Each swinging blade of a brushcutter head turns on one of these pins, held in a slotted aluminium disc. Heights are from the slot's lower face, along the pin's axis.

- Lower flange, 0 to -11.5 mm: a 90° seat, 10.4 mm across at height 0, leads into a 6.4 mm hole.
- An M6 lock nut, 6 mm high, bears on the flange at -4.9 mm and is kept from turning. Nothing may pass -11.5 mm.
- Blade: 4 mm thick, with an 11.3 mm eye, in the slot from 0 to 4.5 mm. It must stay free when the pin is tight.
- Upper flange, 4.5 to 11.5 mm: an 11 mm reamed hole. The pin may stand at most 0.5 mm above it.
- Sideways pull: blade 1.64 kN, pin's own mass 1 kN.
- Users undo the pin from above with a common hand tool, outdoors, in wet soil.
- 12,000 a year.

Tightening must not close the slot, so the pin clamps only the lower flange, between a 90° cone and the nut. The cone also leads the pin into the hidden eye.

Above the cone is a plain 10.9 mm journal. It has 0.1 mm of play in the upper flange and spreads the blade's pull. With the blade at its lowest, 0.5 mm of its thickness lies beside the cone, and the rest carries 1,640 / (10.9 × 3.5) = 43 MPa.

At 12,000 a year the pin is cold headed from 23MnB4 bolt steel, thread rolled, hardened to class 10.9 and zinc plated. Full thread starts at -4.1 mm, 0.8 mm before the nut's face, so the cone seats before the nut runs out of thread.

The stud is 11.2 ± 0.1 mm long. It ends at least 0.2 mm inside the flange, and still at least 0.2 mm past the nut, which ends at -10.9 mm. A stud of 11.4 mm would end only 0.1 mm inside the flange, and ±0.2 mm on its length would let it stand 0.1 mm proud.

The top stands 0.3 mm proud, with a rounded rim and a 4 mm deep socket for a 6 mm hex key.

CAD program (CadQuery, mm):

```python
"""Pivot pin. A shoulder screw with a 90 degree cone for its shoulder; its origin lies in the mouth of the seat."""

import cadquery as cq

UPPER_FLANGE, SLOT_H, LOWER_FLANGE = 7, 4.5, 11.5
GUIDE_D = 11
CONE_SEAT_D = 10.4
PIN_D = GUIDE_D - 0.1
PIN_PROUD = 0.3
PIN_H = SLOT_H + UPPER_FLANGE + PIN_PROUD  # from the mouth of the seat
PIN_ROUND = 1.5
SOCKET_AF = 6.08  # 6.02 to 6.14 as in ISO 4762, for a 6 mm key to ISO 2936; tightened to 8 N m
SOCKET_DEPTH = 4
SOCKET_MOUTH_D, SOCKET_MOUTH_DEPTH = 7.4, 0.4
THREAD_D, THREAD_PITCH = 6, 1  # M6
NECK_D, NECK_L = THREAD_D - 0.65 * THREAD_PITCH, 4.1  # the blank, down to the full thread: 1.5 pitches of run-out under the cone
STUD_L, TIP_BREAK = LOWER_FLANGE - 0.3, 0.6  # length ±0.1: passes the nut's insert and always ends inside the underside
CONE_TOP, CONE_FOOT = (PIN_D - CONE_SEAT_D) / 2, (NECK_D - CONE_SEAT_D) / 2
PIN_BLEND = 0.5  # at both ends of the cone


def corner(d, z):
    """The corner of a turned section, given by its diameter and height."""
    return cq.selectors.NearestToPointSelector((d / 2, z, 0))


section = (
    cq.Sketch()
    .polygon([
        (0, -STUD_L), (THREAD_D / 2 - TIP_BREAK, -STUD_L), (THREAD_D / 2, TIP_BREAK - STUD_L),
        (THREAD_D / 2, -NECK_L), (NECK_D / 2, -NECK_L), (NECK_D / 2, CONE_FOOT),
        (PIN_D / 2, CONE_TOP), (PIN_D / 2, PIN_H), (SOCKET_MOUTH_D / 2, PIN_H),
        (SOCKET_AF / 2, PIN_H - SOCKET_MOUTH_DEPTH), (0, PIN_H - SOCKET_MOUTH_DEPTH),
        (0, -STUD_L),
    ])
    .vertices(corner(PIN_D, PIN_H))
    .fillet(PIN_ROUND)
    .reset()
    .vertices(corner(PIN_D, CONE_TOP))
    .fillet(PIN_BLEND)
    .reset()
    .vertices(corner(NECK_D, CONE_FOOT))
    .fillet(PIN_BLEND)
    .reset()
)

pin = cq.Workplane("XZ").placeSketch(section).revolve(360, (0, 0, 0), (0, 1, 0))

socket = (
    cq.Workplane("XY", origin=(0, 0, PIN_H))
    .polygon(6, SOCKET_AF, circumscribed=True)
    .extrude(-SOCKET_DEPTH)
    .rotate((0, 0, 0), (0, 0, 1), 30)
)

result = pin.cut(socket)
```
